An upright actuator raises a snow plow's blade by pressing down on a lever that belongs to the blade's upper link. From the link's rear pivot, with the link level: the underside of the link's bridge is 23 mm up and runs from 41 to 105 mm ahead; a 20 mm cross tube lies 30 mm ahead at pivot height; the actuator's pin is 51 mm behind and 11 mm up. That pin carries a plastic block, 16 mm wide, 20 mm tall and 5 mm thick, between fork cheeks 5.4 mm apart. The block must be free to rise 21 mm relative to the lever, along a line leaning 19° forward, so that the blade can float over bumps. The pivot's M8 screw, with a 13 mm head, has to be fitted through the lever. The force is 1,000 N in lifting, or 1,230 N in a knock, which throws the blade up past its free travel and drives the block against the upper end of that travel. Slush and salt; 50 a year.

Lifting and floating meet in one slot. Its foot takes the actuator's thrust, and its length gives the block the 21 mm of free travel. The slot is 16.5 × 41 mm, leaning 19° with the block's path.

The lever is a flat plate of 5 mm S235, which fits the fork and is welded to the link. Its front upper edge follows the bridge's underside for 55 mm of weld, and a 20.4 mm hole takes the cross tube, which is welded in as well.

Under the slot a strip 7.7 mm deep remains. Only its front end runs into the lever's body, so it counts as a cantilever: 1,000 N × 8.25 mm = 8.3 N m makes about 167 MPa. The strip over the slot is 6 mm deep and takes the 1,230 N of a knock. Alone it would reach 338 MPa and yield, but the slot's rear side ties it to the stiffer foot, which takes over about 310 N at the far end: 1,230 N × 8.25 mm − 310 N × 16.5 mm = 5.0 N m, or about 168 MPa. S235 yields at 235 MPa, so both strips hold, with a factor of 1.4. A 20 mm hole at the pivot lets the screw and its key through. Beside that hole, 1,230 N × 51 mm = 63 N m makes about 47 MPa.

Laser cutting gives the whole outline and all the openings; the lever is then coated together with the link.

The model, in CadQuery:

```python
"""Lift lever. Its origin is the upper link's rear pivot, in the middle of the plate; x points backward and y up. The actuator's block bears on the foot of the slot, so the blade can ride up over bumps."""

import math
import cadquery as cq

PLATE = 5
TAB_PLAY = 0.4
PIVOT_Y = -572
UPPER_Z = 188
LINK_RISE = 28
UPPER_BRIDGE = (41, 105)
LEVER_L = 52
LEVER_ANGLE = 12
TORQUE_D = 20
TORQUE_Y = -30
FLOAT, FLOAT_LEAN, FLOAT_BLOCK = 21, 19, (16, 20)  # with the rod drawn in, the blade floats freely from 40 below to 10 above the wheels' plane
LIFT_EYE = (PIVOT_Y + LEVER_L * math.cos(math.radians(LEVER_ANGLE)), UPPER_Z + LEVER_L * math.sin(math.radians(LEVER_ANGLE)))


def sin(degrees):
    return math.sin(math.radians(degrees))


def cos(degrees):
    return math.cos(math.radians(degrees))


pin, under = cq.Vector(LIFT_EYE[0] - PIVOT_Y, LIFT_EYE[1] - UPPER_Z, 0), LINK_RISE - PLATE
wide, tall = (size / 2 + 6 for size in FLOAT_BLOCK)
out, up = cq.Vector(cos(FLOAT_LEAN), sin(FLOAT_LEAN), 0), cq.Vector(-sin(FLOAT_LEAN), cos(FLOAT_LEAN), 0)
head = [(pin + out * u + up * v).toTuple()[:2] for u, v in ((-wide, tall + FLOAT), (wide, tall + FLOAT), (wide, -tall - 2))]

slot = (
    cq.Workplane(cq.Plane(origin=pin + up * (FLOAT / 2), xDir=out, normal=(0, 0, 1)))
    .rect(FLOAT_BLOCK[0] + 0.5, FLOAT_BLOCK[1] + FLOAT)
    .extrude(PLATE, both=True)
    .edges("|Z")
    .fillet(2.5)
)

lever = (
    cq.Workplane("XY")
    .polyline([(5 - UPPER_BRIDGE[1], under), (-12, under), (24, under + 2), *head, (10, -21), (TORQUE_Y - 4, -18), (5 - UPPER_BRIDGE[1], under - 14)])
    .close()
    .extrude(PLATE / 2, both=True)
    .edges("|Z")
    .fillet(4)
    .faces(">Z")
    .workplane(origin=(0, 0, 0))
    .hole(20)  # the pivot screw and its key pass here
    .faces(">Z")
    .workplane(origin=(TORQUE_Y, 0, 0))
    .hole(TORQUE_D + TAB_PLAY)
    .cut(slot)
)

result = lever
```
